A quadcopter's tail carries its battery plug, GPS and receiver aerial, and hits the ground in crashes. It is split at x = 0; this is the right half. Datum: craft's centre at ground level, y aft, z up, in mm.

- Post 5 across at (13.5, 77.5), from z = 8 to 36, on the bottom plate, which is 3 thick and ends at y = 82. The tail slides down over it before the top plate goes on; that plate's underside is at z = 36, its rear edge at y = 82.
- XT60 plug, body 15.8 x 8.2, screws 21.5 apart, on a 30° slope through y = 92, z = 37.3. A 2 thick steel plate lies 5.2 under the slope. Unplugging pulls 50 N square to it.
- GPS holder 25 x 29 x 13, open in front (20.2 x 7) for its lead, top centre at y = 123, z = 23.3, falling 17° aft. Its 8 wide tongue sits on an M2 cross screw at y = 113.5, z = 9.
- Aerial 1.3 across, through the side at y = 85.5, z = 11.
- 1,500 a year.

Repeated ground hits ask for a material that gives and recovers, so the half is moulded in TPU. Splitting at the centre line leaves the bays for plug, steel plate and leads open to the parting; one slide forms the post's bore.

A sleeve with a 5.2 mm bore and a wider mouth below slides over the post and takes the pull aft. A 3 mm lip reaches 4 mm under the top plate and takes the pull upward: 50 N gives 43 N up, half of it on this side. At the lip's root, 9 mm wide, that bends it with 22 N × 2.3 mm / 13.5 mm³, or about 4 MPa, which TPU stands.

Two tapered pegs, 3 mm long, locate the other half, and the cross screw's head sinks into a round recess. The rear is cut to the GPS holder's slope, with a hollow tenon that enters the holder and passes its lead. The aerial leaves through a 1.6 mm hole in a small boss, with a cone inside to guide it.

CAD program (CadQuery, mm):

```python
"""Right tail."""

import math
import cadquery as cq

FOOT_H = 8
ARM_T = 5
MIDDLE_T = 3
BAY_H = 20
TOP_T = 2
ARM_Z = FOOT_H
MIDDLE_Z = ARM_Z + ARM_T
DECK_Z = MIDDLE_Z + MIDDLE_T
TOP_Z = DECK_Z + BAY_H
ROOF_Z = TOP_Z + TOP_T
M2_HOLE = 2.2
POST_D = 5
REAR_POST = (13.5, 77.5)
TAIL_Y, TAIL_Z, TAIL_WALL, SLOPE, SLOPE_AT, SHELF_DROP = 82.3, 5.5, 2.2, 30, (92, 37.3), 3
XT60_SCREW = 10.75
XT60_BODY = (15.8, 8.2)
BACKING_T, BACKING_DEPTH = 2, SHELF_DROP + TAIL_WALL  # a steel plate under the slope takes the plug's screws and keys the SMA socket in the left half
BACKING_SIDE = [(13.6, -3), (13.6, 3), (11.9, 9), (11.9, 19.3, 4.8)]
TAIL_LIP = (9, 78, 84, 3)  # half width, from y, to y, thickness: it lies under the top plate and holds the tail down
SLEEVE_D, SLEEVE_TOP, TAIL_SCREW, TAIL_SEAT, AERIAL = 8.2, 24.5, (113.5, 9), 9, (85.5, 11)
SLEEVE_BORE, SLEEVE_LEAD_IN, AERIAL_HOLE, AERIAL_BOSS = POST_D + 0.2, 0.6, 1.6, 4.6
TAIL_PEGS, PEG_D, PEG_L = [(84.6, 37.4), (106, 9.5)], 2.2, 3  # on the right half
TAIL_FACETS = [(15.6, [(84.3, 17), (89, 17), (89, 23.3), (86.5, 25), (84.3, 24.3)]), (16.2, [(87.2, 25.8), (89, 24.6), (90, 28), (88.2, 28.4)])]  # x of the floor, outline
GPS_AT, GPS_TILT, GPS_BOX, GPS_LID, GPS_SIZE = (123, 23.3), 17, (25, 29, 13), 1.3, (20, 20, 7)
GPS_TONGUE = 8
TENON_WALL = 1.3


def side(x, at=(0, 0)):
    """The workplane of outlines (y, z), at x."""
    return cq.Workplane("YZ", origin=(x, *at))


def tilted(y, z, angle):
    """A plane that falls toward the tail."""
    return cq.Plane(origin=(0, y, z), xDir=(1, 0, 0), normal=(0, math.sin(math.radians(angle)), math.cos(math.radians(angle))))


SLOPE_PLANE, GPS_PLANE = tilted(*SLOPE_AT, SLOPE), tilted(*GPS_AT, GPS_TILT)


def slope_z(y, drop=0.0):
    return SLOPE_AT[1] - (y - SLOPE_AT[0]) * math.tan(math.radians(SLOPE)) - drop / math.cos(math.radians(SLOPE))


TAIL_ROWS = [(TAIL_Y, 16.3, ROOF_Z, 3.5, 30), (83.8, 17, slope_z(85.6), 3.5, 30), (85.6, 17, slope_z(85.6), 3.2, 30), (93, 17, slope_z(93), 2.8, 27),
             (98, 15.3, slope_z(98), 2.6, 24), (98.6, 15.1, slope_z(98.6, SHELF_DROP), 1.5, 23), (107.5, 12.6, slope_z(107.5, SHELF_DROP), 1.2, 17),
             (112, 12.2, 15, 1.2, 11), (118, 11.8, 10.5, 1.2, 8)]
TAIL_ROOM = [(80, 12.2, 33.5, 3), (90, 12.8, slope_z(90, BACKING_DEPTH + 1), 2), (97, 12.4, slope_z(97, BACKING_DEPTH + 1), 0.6), (107.3, 10.6, slope_z(107.3, BACKING_DEPTH + 1), 0.3)]
TAIL_SKID = [(87, 6), (117.5, 6), (117, 10), (108, 17), (90, 14)]


def tail_section(y, points):
    return cq.Wire.makePolygon([cq.Vector(x, y, z) for x, z in points], close=True)


def along_gps(points, x0, x1):
    """An outline (v, w) of the GPS holder's side, from x0 to x1."""
    plane = cq.Plane(origin=(x0, *GPS_AT), xDir=GPS_PLANE.yDir, normal=(1, 0, 0))
    return cq.Workplane(plane).polyline(points).close().extrude(x1 - x0)


TENON = (-GPS_BOX[1] / 2 - 2.1, -GPS_SIZE[1] / 2 - 0.1, -GPS_LID - GPS_SIZE[2], -GPS_LID - 0.05)  # from v, to v, from w, to w: it shuts the GPS pocket


def tail_outside():
    front, floor, (v0, v1, w0, w1) = -GPS_BOX[1] / 2 - 0.1, -GPS_BOX[2] - 0.1, TENON
    sections = [
        tail_section(y, [(0, TAIL_Z), (half - 2.5, TAIL_Z), (half - 1.5, TAIL_Z + 1), (half, crease), (half - 0.4, top - c), (half - 0.4 - c, top), (0, top)])
        for y, half, top, c, crease in TAIL_ROWS
    ]
    body = cq.Workplane(obj=cq.Solid.makeLoft(sections, True))
    skid = (
        side(0).polyline(TAIL_SKID).close().extrude(18)
        .intersect(cq.Workplane("XY").polyline([(0, 80), (16.8, 80), (16.8, 93), (12.6, 119), (0, 119)]).close().extrude(20))
    )
    body = body.union(skid)
    for x, facet in TAIL_FACETS:
        body = body.cut(side(x).polyline(facet).close().extrude(3).edges("|X").fillet(0.4))
    body = body.union(side(14, AERIAL).circle(AERIAL_BOSS / 2).extrude(3))
    body = body.cut(along_gps([(front, 5), (front, floor + 1.5), (front + 1.5, floor), (20, floor), (20, 5)], -1, 20))  # the holder's seat
    return body.union(along_gps([(v0, w0), (v1, w0), (v1, w1), (v0 + 2, w1), (v0, w1 - 1.6)], 0, GPS_SIZE[0] / 2))


def tail_room():
    """The bays of a tail half, all open to the parting."""
    v0, v1, w0, w1 = TENON
    sections = [
        tail_section(y, [(-1, ARM_Z), (half - 1.5, ARM_Z), (half, 20), (half, top - c), (half - c, top), (-1, top)])
        for y, half, top, c in TAIL_ROOM
    ]
    room = cq.Workplane(obj=cq.Solid.makeLoft(sections, True))
    room = room.cut(along_gps([(v0, 5), (v0, -13), (v0 + 3, -23), (20, -23), (20, 5)], -2, 20))  # the rear wall
    for v, x in ((v0 - 2, 3), (v0 + 2, GPS_SIZE[0] / 2 - TENON_WALL)):  # the GPS lead passes the wall and the hollow tenon
        room = room.union(along_gps([(v, w0 + TENON_WALL), (0, w0 + TENON_WALL), (0, w1 - 2.5), (v, w1 - 2.5)], -1, x))
    room = room.union(along_gps([(-11, -12), (-5.5, -24), (20, -24), (20, -12)], -1, GPS_TONGUE / 2 + 0.05))
    a, b = XT60_BODY[0] / 2 + 0.1, XT60_BODY[1] / 2 + 0.1
    above = cq.Workplane(SLOPE_PLANE).workplane(offset=1)
    room = room.union(above.polyline([(-1, -b), (a, -b), (a, b), (-1, b)]).close().extrude(-9))
    # for the plug's screw, under its flange
    room = room.union(above.center(XT60_SCREW / 2 + 1, 0).slot2D(XT60_SCREW - 2 + M2_HOLE, M2_HOLE).extrude(-9))
    seat = [(x + 0.15, s + math.copysign(0.15, s)) for x, s, *_ in BACKING_SIDE]
    (x, s), r = seat[-1], BACKING_SIDE[-1][2]
    room = room.union(
        cq.Workplane(SLOPE_PLANE).workplane(offset=-BACKING_DEPTH)
        .moveTo(-1, seat[0][1])
        .lineTo(*seat[0])
        .lineTo(*seat[1])
        .lineTo(*seat[2])
        .lineTo(x, s - r)
        .tangentArcPoint((x - r, s), relative=False)
        .lineTo(-1, s)
        .close()
        .extrude(-2 * BACKING_T)
    )
    # leads the aerial in
    return room.union(cq.Workplane(obj=cq.Solid.makeCone(2, AERIAL_HOLE / 2, 3.5, cq.Vector(10, *AERIAL), cq.Vector(1, 0, 0))))


def sleeve_bore():
    r = SLEEVE_BORE / 2
    return (
        cq.Workplane("XZ", origin=(*REAR_POST, ARM_Z + 0.1))
        .polyline([(0, -30), (r + SLEEVE_LEAD_IN, -30), (r + SLEEVE_LEAD_IN, 0), (r, SLEEVE_LEAD_IN), (r, SLEEVE_TOP - ARM_Z - 0.1), (0, SLEEVE_TOP - ARM_Z - 0.1)])
        .close()
        .revolve(360, (0, 0, 0), (0, 1, 0))
    )


x, y = REAR_POST
half = tail_outside().cut(tail_room())
w, y0, y1, thick = TAIL_LIP
half = half.union(
    cq.Workplane("XY", origin=(0, 0, TOP_Z - 0.2))
    .polyline([(0, y0), (w, y0), (w, y1), (0, y1)]).close().extrude(-thick)
)
half = half.union(
    cq.Workplane("XY", origin=(0, 0, ARM_Z + 0.1))
    .polyline([(x - 0.5, y), (x + 2.2, y), (x + 2.2, TAIL_Y + 1), (x - 0.5, TAIL_Y + 1)]).close()
    .extrude(SLEEVE_TOP - ARM_Z - 0.1)
)
half = half.union(cq.Workplane("XY", origin=(x, y, ARM_Z + 0.1)).circle(SLEEVE_D / 2).extrude(SLEEVE_TOP - ARM_Z - 0.1))
half = half.cut(sleeve_bore())
for at, d in ((TAIL_SCREW, M2_HOLE), (AERIAL, AERIAL_HOLE)):
    half = half.cut(side(0, at).circle(d / 2).extrude(50, both=True))
half = half.cut(side(TAIL_SEAT, TAIL_SCREW).circle(2.1).extrude(10))
for peg in TAIL_PEGS:
    half = half.union(cq.Workplane(obj=cq.Solid.makeCone(PEG_D / 2 - 0.3, PEG_D / 2 - 0.02, PEG_L, cq.Vector(-PEG_L, *peg), cq.Vector(1, 0, 0))))

result = half
```
